Owners of a treat-dropping toy set the flow of kibble by hand with this shutter, which moves round the barrel behind the outlet. Angles are measured from the barrel's seam round its axis, up positive.

- Outlet in the outer shell: an upright oval 13.6 mm wide and 25 mm high, centred on the seam. The thumb reaches the shutter through it.
- Pocket: between the shell at radius 39.3 mm and the food tub at 37.4 mm, 25.8 mm wide (25.2 mm at the seam, between the ends of the tub's rim), free from −48° to +38°.
- The tub's wall has a sill 0.7 mm below the seam; food comes over it. Downward the round wall ends 27° below the seam, where it turns in to the tub's floor.
- Travel 23.5°, from shut to an opening of about 13 mm. The ends of the oval or of the pocket may serve as stops.
- It must keep its setting while the toy tumbles, yet move with 1 to 3 N.
- Dry food, grease and crumbs.
- Quantity: 100,000 a year.

The pocket is 1.9 mm deep, so the shutter is a curved acetal plate 1.6 mm thick and 24.8 mm wide. It spans 57° so that it still covers the oval when pushed up to shut.

A round-bottomed notch, 13.6 mm wide like the outlet, is cut into its top edge. With the shutter down, notch and oval together leave a nearly round opening of about 13 mm. A thumb nub stands out into the oval and meets its upper end at shut. At full opening the plate's lower edge lands on the pocket's end.

The setting is held by friction and needs no clicks. Two fingers, 3.6 mm wide and tapering from 1.4 to 0.9 mm, are slit out of the lower corners, with their roots 11° below the seam. Their pads are moulded 0.6 mm too far in, so each presses on the tub with about 3.3 N. With friction of 0.2 on both faces that makes about 2.6 N when new. At the roots, 8.8 mm from the pads, 3.3 N bends the section of 3.6 by 1.4 mm to 25 MPa, a strain of about 0.9 %, which acetal bears. Under lasting strain it loses about half its force within some 1,000 hours, which leaves about 1.3 N, still within the 1 to 3 N asked for.

The fingers are why the shutter is acetal. ABS under lasting stress can crack in grease, and the food brings grease: ABS fingers might break, and the setting would be lost. The mould is cut for acetal's shrinkage of about 2 %.

Acetal is stiffer than ABS but more slippery, and that sets the fingers' length. Fingers 2 mm longer, with their roots at −8°, would press with about 1.8 N each. That makes about 1.4 N of friction when new but 0.7 N once relaxed, less than the 1 N asked for.

The part in CadQuery (millimetres):

```python
"""Outlet slider."""

from math import cos, radians, sin
import cadquery as cq

WINDOW_W = 13.6
TUB_R = 37.4
SLIDER_R, SLIDER_T, SLIDER_HALF, SLIDER_FROM, SLIDER_TO = 39.2, 1.6, 12.4, -44.9, 12
NOTCH_Z = 8.2
NUB_W, NUB_H, NUB_Z, NUB_R = 5, 3.4, -3.2, 42.2
FINGER_W, FINGER_ROOT_T, FINGER_T, FINGER_ROOT, FINGER_TIP, FINGER_PRELOAD = 3.6, 1.4, 0.9, -11, -26.5, 0.6  # in acetal, about 2.6 N of friction when new and 1.3 N once relaxed


def roller(r, half=60):
    """A cylinder on the axle."""
    return cq.Workplane("YZ").circle(r).extrude(half, both=True)


def sector(inner, outer, start, end, xs):
    """Part of a ring round the axle, between two angles from the seam at the outlet."""
    return (
        cq.Workplane("XY")
        .moveTo((xs[0] + xs[1]) / 2, -(inner + outer) / 2)
        .rect(abs(xs[1] - xs[0]), outer - inner)
        .revolve(end - start, (0, 0, 0), (-1, 0, 0))
        .rotate((0, 0, 0), (1, 0, 0), -start)
    )


inner, middle = SLIDER_R - SLIDER_T, radians(FINGER_ROOT + FINGER_TIP) / 2
lean = (FINGER_ROOT_T - FINGER_T) / radians(FINGER_ROOT - FINGER_TIP)
finger_back = roller(inner + (FINGER_ROOT_T + FINGER_T) / 2 + 0.04).translate((0, lean * sin(middle), lean * cos(middle)))

notch = (
    cq.Workplane("XZ", origin=(0, -30, NOTCH_Z + 3))
    .slot2D(6 + WINDOW_W, WINDOW_W, 90)
    .extrude(15)
)
nub = (
    cq.Workplane("ZX", origin=(0, -NUB_R, NUB_Z))
    .slot2D(NUB_W - 0.4, NUB_H - 0.4, 90)
    .extrude(NUB_R - inner - 0.6, taper=-3)
)
slider = (
    sector(inner, SLIDER_R, SLIDER_FROM, SLIDER_TO, (-SLIDER_HALF, SLIDER_HALF))
    .cut(notch)
    .union(nub)
    .faces("<Y")
    .edges()
    .fillet(0.6)
)

# two tapered, sprung fingers rub on the hopper and keep the setting
for side in (1, -1):
    edge, slit = side * (SLIDER_HALF - FINGER_W), side * (SLIDER_HALF - FINGER_W - 1)
    pad = (
        cq.Workplane("YZ", origin=(edge, -(TUB_R - FINGER_PRELOAD + 1.3), 0))
        .circle(1.3)
        .extrude(side * FINGER_W)
        .rotate((0, 0, 0), (1, 0, 0), -FINGER_TIP - 2.2)
        .intersect(roller(inner + 0.1))
    )
    slider = (
        slider
        .cut(sector(30, 45, SLIDER_FROM - 1, FINGER_ROOT, (slit, edge)))
        .cut(sector(30, 45, SLIDER_FROM - 1, FINGER_TIP, (edge, side * 15)))
        .cut(sector(30, 45, SLIDER_FROM - 1, FINGER_ROOT, (slit, side * 15)).cut(finger_back))
        .union(pad)
    )

result = slider
```
